Design the permanent hinge pin between a clamp's hand lever and its rocking arm. Datum: the middle of the arm's thickness.

The arm is 6.5 mm thick with a 6 mm hole. The lever straddles it with two 2 mm steel cheeks, their inner faces 3.5 mm above and below the datum. The upper cheek is drilled 6 mm and the lower 5 mm. Allow about 0.15 mm between pin and holes for plating and for what the arm moves in hardening.

Each time the clamp locks, the pin carries up to 3.2 kN across its axis from the arm to both cheeks, and the lever swings on it as the clamp opens. The joint is greased, has to stay free after assembly, and is never taken apart. The bench can form a pin's end over cold. The upper end is in the user's sight and reach. Yearly need: 3,000.

Closing a plain rivet would squeeze the cheeks onto the arm and stiffen the hinge. So this one has a shoulder: 5.85 mm in diameter for 9 mm, through the upper cheek and the gap, then 4.85 mm through the lower cheek. The forming force goes through the shoulder into that one cheek, and the 7 mm gap stays open round the arm.

Bending is 1,600 N x 2.9 mm / 19.7 mm³ = 235 MPa. I choose 23MnB4 cold-heading bar ordered with a yield of at least 440 MPa: strong enough for that, and ductile enough for its tail to spin over without splitting. At this number it is turned from bar.

The upper head is a smooth dome, 10.5 mm across and 3.6 mm high, since hands touch it. The tail is spun to a flat head 7 mm across and 1.2 mm high.

The part in CadQuery (millimetres):

```python
"""Lever rivet."""

import math

import cadquery as cq

RIVET_PLAY = 0.15  # off the rivet's shank: room for the quench and the nickel
LEVER_T = 2
LEVER_GAP = 7
RIVET_D, RIVET_TAIL_D = 6, 5  # the rivet seats by a shoulder on the lower cheek, so that setting it leaves the joint free
LINK_HEAD, DOME_D, DOME_H = (7, 1.2, 0.6, 0.6), 10.5, 3.6
LEVER_W = LEVER_GAP + 2 * LEVER_T
RIVET_SHANK = [((d - RIVET_PLAY) / 2, z / 2) for d, z in ((RIVET_TAIL_D, -LEVER_W), (RIVET_TAIL_D, -LEVER_GAP), (RIVET_D, -LEVER_GAP), (RIVET_D, LEVER_W))]


def flat_head(z, d, height, rim, bevel):
    return [(d / 2, z), (d / 2, z + rim), (d / 2 - bevel, z + height), (0, z + height)]


def spun_tail(half, tail):
    """Profile of a rivet's tail after it has been spun over."""
    return [(r, -z) for r, z in reversed(flat_head(half, *tail))]


rim, top = (DOME_D / 2, LEVER_W / 2), (0, LEVER_W / 2 + DOME_H)
dome_r = ((DOME_D / 2) ** 2 + DOME_H**2) / (2 * DOME_H)
dome_mid = (DOME_D / 4, top[1] - dome_r + math.sqrt(dome_r**2 - (DOME_D / 4) ** 2))

rivet = (
    cq.Workplane("XZ")
    .polyline([top, *spun_tail(LEVER_W / 2, LINK_HEAD), *RIVET_SHANK, rim])
    .threePointArc(dome_mid, top)
    .close()
    .revolve(360, (0, 0, 0), (0, 1, 0))
)

result = rivet
```
